- Carries all the electronics inside a sealed box on a small boat, and passes their heat to a metal block under it.
- Datum: the middle of the box's underside, x forward. Inside, the box is 404 x 274 mm with its corners cut off by 31 mm. On both end walls the nuts of cable glands, fitted before the tray, stand 5 mm into it.
- It rests on four posts with M3 threads at ±187, ±68 mm, 12 mm above the datum.
- The heat block's top is at the same height: 170 x 60 mm, centred at x = -53. Six M3 screws pass down into it, at 79 mm pitch along and ±23.2 mm across.
- On top: five circuit boards on 10 mm spacers, four screws each, and nine flanged units such as contactors and fuses, two M3 screws each; also three small modules, glued on. About 1 kg in all.
- Two of the boards are processors, 15 W and 8 W, cooled through their undersides over the block. A converter on a third board gives off 3 W, through putty onto the tray, beside the block.
- Once fitted, the underside can't be reached. One a year.

The tray has to be a heat path as well as a shelf, so it is aluminium: 2 mm 5052 sheet, laser-cut flat. Under the 15 W processor, through a 50 x 36 mm patch, the sheet costs only 15 x 0.002 / (138 x 0.0018) = 0.1 K. The converter's 3 W has to run sideways in the sheet, 31 mm from the middle of its 26 mm wide putty to the block's edge. That costs 3 x 0.031 / (138 x 0.002 x 0.026) = 13 K at most, since the heat also spreads.

It measures 390 x 256 mm with 26 mm corner cuts. That leaves 7 mm to the walls at the ends and 9 mm at the sides. The gland nuts take 5 mm at each end, so 2 mm is free there to lower it in.

Since no spanner gets underneath, every thread is pressed into the sheet beforehand: 20 spacers and 18 nuts. Both kinds take the same 4.2 mm hole. Ten 3.4 mm holes take the screws to the posts and the block.

No folded edges are needed. The block supports the middle, so the 1 kg doesn't hang across the whole length, and a flat sheet seats fully on the block.

The model, in build123d:

```python
"""Tray. Processors, converter, contactors and Ethernet switch lie on it, and it passes their heat to the heat block.
Its underside is z = 0 here, 12 mm above the brief's datum."""

from build123d import *

SHEET = 2
SINK_X = -53
SINK = (200, 120, 8)
FINS = 11
FIN_ROOT = 4
FIN_PITCH = (SINK[1] - FIN_ROOT) / (FINS - 1)
BLOCK_SCREWS = [(k * 79, sy * 2 * FIN_PITCH) for k in (-1, 0, 1) for sy in (-1, 1)]
TRAY = (390, 256, 2)
TRAY_CHAMFER = 26
TRAY_SCREW = (187, 68)
BOARDS = {"Power board": (20, -86, 116, 76), "Fuse board": (20, 86, 110, 72), "Control board": (102, 0, 80, 60),
          "Computer": (14, 0, 85, 56), "Vision processor": (-98, 24, 100, 79)}
BOARD_EDGE = 4.5
BOARD_SCREWS = {**{name: (3, 0, 0, length - 2 * BOARD_EDGE, width - 2 * BOARD_EDGE) for name, (x, y, length, width) in BOARDS.items()},
                "Computer": (2.5, 10, 0, 58, 49), "Vision processor": (2.5, 3, -6.5, 86, 58)}
CONTACTOR_AT, MAIN_FUSE_AT, FEED_FUSE_AT, BUS_AT, SWITCH_AT = (128, 104), (140, 64), (106, 42), (162, 0), (-105, -92)
FLANGE_PITCH, FEED_PITCH, SWITCH_PITCH = 58, 40, 80
PAYLOAD_FUSE_AT = (160, 44)
CLINCHES = [(x + e * pitch / 2, s * y) for (x, y), pitch in ((CONTACTOR_AT, FLANGE_PITCH), (MAIN_FUSE_AT, FLANGE_PITCH), (FEED_FUSE_AT, FEED_PITCH)) for s in (-1, 1) for e in (-1, 1)]
CLINCHES += [spot for e in (-1, 1) for spot in ((BUS_AT[0], BUS_AT[1] + e * FLANGE_PITCH / 2), (SWITCH_AT[0] + e * SWITCH_PITCH / 2, SWITCH_AT[1]),
                                               (PAYLOAD_FUSE_AT[0] + e * FEED_PITCH / 2, PAYLOAD_FUSE_AT[1]))]
CLINCH_HOLE = 4.2
M3_CLEAR = 3.4
Z = Vector(0, 0, 1)
CUT = Mode.SUBTRACT
CORNERS = [(-1, -1), (-1, 1), (1, -1), (1, 1)]


def boss(at, way, d, length, mode=Mode.ADD):
    with Locations(Plane(at, z_dir=way).location):
        Cylinder(d / 2, length, align=(Align.CENTER, Align.CENTER, Align.MIN), mode=mode)


def hole(at, way, d, depth):
    boss(at, way, d, depth, CUT)


def outline(points, plane=Plane.XY):
    """A face through corners (u, v) or (u, v, radius)."""
    with BuildSketch(plane) as face:
        with BuildLine():
            Polyline(*[p[:2] for p in points], close=True)
        make_face()
        for p in points:
            if len(p) > 2:
                fillet(face.vertices().sort_by_distance((p[0], p[1], 0))[0], p[2])
    return face.sketch


def octagon(length, width, chamfer, *radius):
    x, y = length / 2, width / 2
    quarter = [(x, y - chamfer), (x - chamfer, y)]
    half = quarter + [(-u, v) for u, v in quarter[::-1]]
    return [(u, v, *radius) for u, v in half + [(-u, -v) for u, v in half]]


def flat_piece(corners, holes, thick=SHEET):
    extrude(outline(corners), amount=thick, dir=Z)
    for u, v in holes:
        hole((u, v, 0), Z, M3_CLEAR, thick)


def board_holes(name, placed=False):
    (x, y), (u, v, length, width) = BOARDS[name][:2], BOARD_SCREWS[name][1:]
    return [(placed * x + u + sx * length / 2, placed * y + v + sy * width / 2) for sx, sy in CORNERS]


TRAY_SCREWS = [(sx * TRAY_SCREW[0], sy * TRAY_SCREW[1]) for sx, sy in CORNERS]
TRAY_BLOCK_SCREWS = [(SINK_X + u, v) for u, v in BLOCK_SCREWS]

with BuildPart() as tray:
    flat_piece(octagon(*TRAY[:2], TRAY_CHAMFER, 5), TRAY_SCREWS + TRAY_BLOCK_SCREWS, TRAY[2])
    for u, v in CLINCHES + [spot for name in BOARDS for spot in board_holes(name, True)]:
        hole((u, v, 0), Z, CLINCH_HOLE, TRAY[2])

result = tray.part
```
